- The straight base for the table's rails and belt drive in a dispensing robot.
- Datum: the rail seats, at mid-travel.
- Rails: two, 15 mm wide and 430 mm long, 57 mm apart, with M3 screws every 40 mm.
- Supports: two, 12 mm thick, 140 mm either side of the middle. Their seats lie 20 mm below the rails' and are 100 mm wide.
- Motor: 56.4 mm square flange with plain 5.1 mm holes 47.14 mm apart. It hangs below, 190.5 mm behind the middle, with its flange 13.5 mm under the seats.
- Idler block: 26 mm wide, slides near the front on a flat 14 mm under the seats.
- End blocks with buffers close both ends, 219 mm from the middle.
- Home sensor: screwed under the bed with two M3 screws 23 mm apart, 152.5 mm behind the middle and 4 mm right of the centreline. Its body, 6 by 13.4 mm, stands up between the rails to 8 mm under the seats.
- Belt clamp: rides between the rails. Its lower screw, 9 mm under the seats, is turned with a key from the left, 52.5 mm ahead of the middle.
- Load: 120 N, up to 81 mm beyond the front support; 100 N of belt pull.
- Sag under 0.1 mm. 300 a year.

Rails, idler and motor all need parallel faces over 438 mm, which suits an extruded section in 6063-T6, sawn to length.

The section is a 6 mm web, 92 mm wide, with two ribs 18 mm across under the rails. Its second moment is about 36,000 mm⁴. With the load 81 mm beyond the front support the end sinks 120 × 81² × 361 / (3 × 69,000 × 36,000) = 0.04 mm, not counting the steel rails.

As extruded, the ribs stand 1.5 mm above the finished seats. Both seats are milled down in one set-up, which makes them level with each other and leaves a shoulder outside each rail to align it.

A pocket from below takes the motor's square flange, which bears on the ribs and is screwed into them. The bed's own screws sit in the ribs under the rails, heads sunk 5 mm. One dowel hole over each support sets its direction. It is anodised.

CAD program (FreeCAD, mm):

```python
"""Y bed, for the table's axis: x runs back toward the motor, z up from the rail seats. X and Z are the robot's other two axes, which share these functions."""

import math
import FreeCAD as App
import Part
from FreeCAD import Vector

BACK = Vector(0, 1, 0)
UP = Vector(0, 0, 1)
DOWN = Vector(0, 0, -1)
SIDES = (-1, 1)
DOWEL_D = 5
DOWEL_LEAD = 0.4
GAUGE, RAIL_W, RAIL_H, RAIL_PITCH = 57, 15, 10, 40  # miniature profile rail 15
BED_W, BED_BACK, WEB_TOP, RIB_IN, RIB_OUT, RAIL_SHOULDER = 92, -20, -14, 20, 38, 1.5
END_SCREW_AT = (31, -9)
PLATE_L = 120
MOTOR_SIZE = 56.4
MOTOR_PITCH = 47.14
IDLER_BACKSET = 42
IDLER_SLOT_X = -24
IDLER_SLOT_Y = 8
JAW_SCREWS_Z = (-9, 12)
CLAMP_X = 3.5
FLAG_X = (-11, 3)
FLAG_Y = -4
SENSOR_EARS = 23
SENSOR_HOLE = 16
BUFFER_H = 8
OVERRUN = 1

STOP_ROOM = PLATE_L / 2 + OVERRUN + BUFFER_H
Y_MIDDLE = 27
travel = 300
stands = -56  # where the carriage stands
end = travel / 2 + STOP_ROOM  # from mid-travel to the face that carries the buffer
motor = 190.5
rail = 430
seat = -13.5  # of the motor's flange, sunk so that the belt runs on the shaft
idler = IDLER_BACKSET - end
sensor = travel / 2 + FLAG_X[1] - 0.5
SUPPORTS_Y = (-113, 167)
PITCH = {3: 0.5, 4: 0.7}
CLEARANCE = {4: 4.5}
COUNTERBORE = {4: 7.5}


def bolts(size, length, grip, way, points):
    """Like screws: each place is the middle of the face under the head, and grip is the way from there to the thread."""
    return size, length, grip, [(Vector(*p), way) for p in points]


def flanks(size, length, grip, x, points):
    """Screws that enter from both sides, at (y, z)."""
    return size, length, grip, [(Vector(s * x, y, z), Vector(s, 0, 0)) for s in SIDES for y, z in points]


def grid(width, depth, x=0, y=0):
    return [(x + a * width / 2, y + b * depth / 2) for a in SIDES for b in SIDES]


BED_DOWEL_X = -15
Y_BED_DOWELS = [(Vector(y - Y_MIDDLE, -BED_DOWEL_X, BED_BACK), DOWN) for y in SUPPORTS_Y]
IDLER_TOP, WASHER_T = -1, 0.8
IDLER_SCREWS = bolts(4, 20, IDLER_TOP - WEB_TOP + WASHER_T, UP,
                     [(idler + IDLER_SLOT_X, s * IDLER_SLOT_Y, IDLER_TOP + WASHER_T) for s in SIDES])


def rail_holes():
    count = int((rail - 12) // RAIL_PITCH) + 1
    return [(k - (count - 1) / 2) * RAIL_PITCH for k in range(count)]


def rail_screws():
    return bolts(3, 12, RAIL_H - 4.5, UP, [(x, s * GAUGE / 2, RAIL_H - 4.5) for s in SIDES for x in rail_holes()])


def motor_screws():
    """From below into this bed."""
    return bolts(4, 12, 5, DOWN, [(x, y, seat - 5) for x, y in grid(MOTOR_PITCH, MOTOR_PITCH, motor)])


def sensor_screws():
    return bolts(3, 8, 3, DOWN, [(sensor, FLAG_Y + s * SENSOR_EARS / 2, BED_BACK - 3) for s in SIDES])


def end_screws():
    return flanks(4, 12, 3.5, end + 3.5, [(s * END_SCREW_AT[0], END_SCREW_AT[1]) for s in SIDES])


def bed_screws(stations):
    """They lie under the rails, in the ribs."""
    return bolts(4, 25, -BED_BACK - 5, UP, [(x, s * GAUGE / 2, -5) for x in stations for s in SIDES])


Y_BED_SCREWS = bed_screws([y - Y_MIDDLE for y in SUPPORTS_Y])


def outline(points):
    """A face from square corners (x, y) or (x, y, radius)."""
    corners = [Vector(p[0], p[1], 0) for p in points]
    bends = []
    for i, p in enumerate(points):
        radius = p[2] if len(p) == 3 else 0
        corner = corners[i]
        before = (corners[i - 1] - corner).normalize()
        after = (corners[(i + 1) % len(corners)] - corner).normalize()
        middle = corner + (before + after) * (radius * (1 - math.sqrt(0.5)))
        bends.append((radius, corner + before * radius, middle, corner + after * radius))
    edges = []
    for i, (radius, first, middle, last) in enumerate(bends):
        edges.append(Part.LineSegment(bends[i - 1][3], first).toShape())
        if radius:
            edges.append(Part.Arc(first, middle, last).toShape())
    return Part.Face(Part.Wire(edges))


def rounded(width, depth, radius, x=0, y=0):
    return outline([(x + a * width / 2, y + b * depth / 2, radius) for a, b in ((-1, -1), (1, -1), (1, 1), (-1, 1))])


def mirrored(half):
    """The corners of a right half, followed by those of the left."""
    return half + [(-p[0], *p[1:]) for p in half[::-1]]


def bore(places, d, depth, above=0.0):
    """Holes that go down from places."""
    return [Part.makeCylinder(d / 2, depth + above, p + way * above, way * -1) for p, way in places]


def countersink(places, d, hole):
    return [Part.makeCone(d / 2, hole / 2, (d - hole) / 2, p, way * -1) for p, way in places]


def through(screws, sunk):
    """Clearance holes; sunk is the depth of their counterbores."""
    size, length, grip, places = screws
    return bore(places, CLEARANCE[size], grip + 2) + bore(places, COUNTERBORE[size], 0, sunk)


def tapped(screws, wall=0.0):
    """Tapped holes, right through a wall of that thickness, or blind with the tap drill's run-out."""
    size, length, grip, places = screws
    mouths, pitch = [(p - way * grip, way) for p, way in places], PITCH[size]
    depth = wall or math.ceil(2 * (length - grip + 1.5 * pitch)) / 2
    holes = bore(mouths, size, depth, 0.5)
    if not wall:
        holes += bore(mouths, size - pitch, depth + 2 * pitch)
    return holes


def dowelled(places, depth):
    """Reamed H7, with a lead-in."""
    return bore(places, DOWEL_D, depth) + countersink(places, DOWEL_D + 2 * DOWEL_LEAD, DOWEL_D)


def ribs():
    """The corners of the right-hand rib, from the web outside it to the web inside."""
    return [(RIB_OUT, WEB_TOP, 1), (RIB_OUT, RAIL_SHOULDER), (RIB_IN, RAIL_SHOULDER), (RIB_IN, WEB_TOP, 0.5)]


def bed_section():
    """The extrusion of the Y and Z beds."""
    return outline(mirrored([(BED_W / 2, BED_BACK), (BED_W / 2, WEB_TOP), *ribs()]))


def motor_pocket(z, lead_in=0.0):
    """It locates the motor's square flange; on X and Y it runs out of the end."""
    size, run = MOTOR_SIZE + 0.2 + 2 * lead_in, 12
    return rounded(size + run, size, 4.5 + lead_in, motor + run / 2).translated(Vector(0, 0, z))


def drive_seats(bed):
    """Rail seats with a shoulder outside, the motor's pocket, and the holes of idler, sensor and belt clamp."""
    length, width = 2 * end + 20, GAUGE + RAIL_W
    bed = bed.cut(Part.makeBox(length, width, RAIL_SHOULDER, Vector(-length / 2, -width / 2, 0)))
    bed = bed.cut(motor_pocket(BED_BACK).extrude(Vector(0, 0, seat - BED_BACK)))
    bed = bed.cut(Part.makeLoft([motor_pocket(BED_BACK, 0.4).OuterWire, motor_pocket(BED_BACK + 0.4).OuterWire], True, True))
    holes = tapped(rail_screws()) + tapped(motor_screws())
    holes.append(Part.makeCylinder(SENSOR_HOLE / 2, WEB_TOP - BED_BACK, Vector(sensor, FLAG_Y, BED_BACK)))
    holes += tapped(sensor_screws(), wall=WEB_TOP - BED_BACK)
    holes += tapped(IDLER_SCREWS, wall=WEB_TOP - BED_BACK)
    holes += bore([(Vector(stands + CLAMP_X, RIB_OUT, JAW_SCREWS_Z[0]), BACK)], 6.5, RIB_OUT - RIB_IN + 1)  # the key's way to the clamp
    return bed.cut(holes)


section = bed_section()
section.Placement = App.Placement(Vector(-end, 0, 0), App.Rotation(Vector(1, 1, 1), 120))
bed = section.extrude(Vector(2 * end, 0, 0))
bed = drive_seats(bed)
bed = bed.cut(through(Y_BED_SCREWS, sunk=5) + dowelled(Y_BED_DOWELS, WEB_TOP - BED_BACK) + tapped(end_screws()))

result = bed.removeSplitter()
Part.show(result)
```
